- Holds the rolling nose support of a two-wheeled robot.
- A 16 mm glass marble rolls on the floor in any direction. A PTFE disc, 16 mm across and 2 mm thick, lies between it and the robot's floor plate.
- The plate's underside is 18 mm above the floor. Two M3 screws pass through it, 14 mm to either side of the marble's centre.
- Load: 11 N down through marble and disc; about 6 N sideways when the marble meets a 1 mm step in the plywood.
- The marble must not drop out when the robot is picked up.
- Keep at least 3 mm off the floor.
- Ten a year.

The disc takes the weight straight into the plate, so this piece only guides the marble and keeps it in. Solid printed PETG is enough for 6 N.

It is a cup, 20 mm across and 14 mm deep, which ends 4 mm above the floor. Marble and disc go in from the plate side through a straight bore of 16.4 mm. Below the marble's centre the bore follows a sphere of 8.2 mm radius and closes to a mouth of 14.3 mm, too narrow for the marble. The 0.2 mm of play lets it turn.

The cup prints mouth up. The closing wall leans at most 29° from upright, so the running surface needs no supports; 0.1 mm layers keep it smooth.

Two ears, 5 mm thick, carry the screws. At 14 mm from the centre their 5.6 mm heads clear the cup by about 1 mm. A 1.5 mm chamfer eases the lower rim.

CAD program (FreeCAD, mm):

```python
"""Skid seat, drawn upside down: z = 0 is the plate's underside and z points down to the floor. Marble and disc go in from the plate side, and the mouth is too narrow to let them out."""

import math

import FreeCAD as App
import Part
from FreeCAD import Vector

SHEET = 3  # thickness of the floor plate
PLAY = 0.2  # round the marble, on the radius
LEAD_IN = 0.4
M3_CLEAR = 3.4
AXLE_Z = 51
GAP = 60  # between the robot's floor and top plates, with the axle midway
DECK_TOP = AXLE_Z - GAP / 2
DECK_Z = DECK_TOP - SHEET
LUG_H = 5
MARBLE_D = 16
SKID_SEAT_D = 20
SKID_SEAT_H = 14
SKID_BOLT_Y, SKID_EAR_W = 14, 10

centre, room = DECK_Z - MARBLE_D / 2, MARBLE_D / 2 + PLAY

seat = Part.makeCylinder(SKID_SEAT_D / 2, SKID_SEAT_H)
rim = [e for e in seat.Edges if e.CenterOfMass.z > SKID_SEAT_H - 0.01]
seat = seat.makeChamfer(1.5, rim)

# ears
r = SKID_EAR_W / 2
slot = Part.Wire([
    Part.LineSegment(Vector(r, -SKID_BOLT_Y, 0), Vector(r, SKID_BOLT_Y, 0)).toShape(),
    Part.Arc(Vector(r, SKID_BOLT_Y, 0), Vector(0, SKID_BOLT_Y + r, 0), Vector(-r, SKID_BOLT_Y, 0)).toShape(),
    Part.LineSegment(Vector(-r, SKID_BOLT_Y, 0), Vector(-r, -SKID_BOLT_Y, 0)).toShape(),
    Part.Arc(Vector(-r, -SKID_BOLT_Y, 0), Vector(0, -SKID_BOLT_Y - r, 0), Vector(r, -SKID_BOLT_Y, 0)).toShape(),
])
ears = Part.Face(slot).extrude(Vector(0, 0, LUG_H))
for y in (-SKID_BOLT_Y, SKID_BOLT_Y):
    ears = ears.cut(Part.makeCylinder(M3_CLEAR / 2, LUG_H + 2, Vector(0, y, -1)))
seat = seat.fuse(ears).removeSplitter()

top = Vector(0, 0, centre + room)
side = Vector(room, 0, centre)
middle = Vector(room * math.sqrt(0.5), 0, centre + room * math.sqrt(0.5))
outline = Part.makePolygon([top, Vector(0, 0, 0), Vector(room + LEAD_IN, 0, 0), Vector(room, 0, LEAD_IN), side])
profile = Part.Wire(outline.Edges + [Part.Arc(side, middle, top).toShape()])
pocket = Part.Face(profile).revolve(Vector(0, 0, 0), Vector(0, 0, 1), 360)

result = seat.cut(pocket).removeSplitter()
Part.show(result)
```
